Under the turning deck of a tracked carrier sits a short hollow pedestal. You design its front wall. Heights are from the ground, y is left of the centreline. The wall stands on a roof plate at z 518, meets the ring's 20 mm support plate at z 604, and fits between side walls at y ±177.

The deck and its load press down with 31 kN; assume this wall takes it all. Battery gas enters the pedestal through a tube 25 mm high, between y -165 and 15, and needs at least 50 cm² to leave forward. Rain falls in from above and must run out. Two M20 x 1.5 cable glands go in at y 25 and 85, z 548. We build 100 carriers a year.

I use 8 mm S355 plate, laser-cut and welded on all four sides. Eight millimetres gives the glands' 1.5 mm thread five turns, so they screw straight in.

Gas and rain can share openings if these reach down to the roof: no sill holds water back. I cut two, each 75 wide and 66 high, at y -128 and -38, which keeps them clear of the glands. Together they give 98 cm², so with one of them half blocked the gas still has 73. A 15 mm post stays between them, and 20 mm of plate above.

At the glands' height 354 - 150 - 40 = 164 mm of width remains. The load gives 31,000 / (164 × 8) = 24 MPa, so strength doesn't govern. The openings' upper corners have a 12 mm radius.

CAD program (CadQuery, mm):

```python
"""Pedestal front. Its openings reach down to the roof: gas and rain leave by them.

Drawn lying flat: x here is the carrier's y, y is the height from the ground, and z runs forward from the wall's rear face.
"""

import cadquery as cq

TUNNEL_Y = 177
WALL_T = 8
ROOF_TOP = 518
BRIDGE_Z = 604
GLAND_YS = (25, 85)
GLAND_Z = 548
POWER_GLAND = 20
PEDESTAL_VENT = (75, 66)
PEDESTAL_VENT_YS = (-128, -38)


vents = (
    cq.Workplane("XY")
    .pushPoints([(y, ROOF_TOP) for y in PEDESTAL_VENT_YS])
    .rect(PEDESTAL_VENT[0], 2 * PEDESTAL_VENT[1])
    .extrude(WALL_T)
    .edges("|Z")
    .fillet(12)
)

wall = (
    cq.Workplane("XY", origin=(0, ROOF_TOP, 0))
    .box(2 * TUNNEL_Y, BRIDGE_Z - ROOF_TOP, WALL_T, centered=(True, False, False))
    .cut(vents)
    .faces(">Z")
    .workplane(origin=(0, 0, 0))
    .pushPoints([(y, GLAND_Z) for y in GLAND_YS])
    .hole(POWER_GLAND)
)

result = wall
```
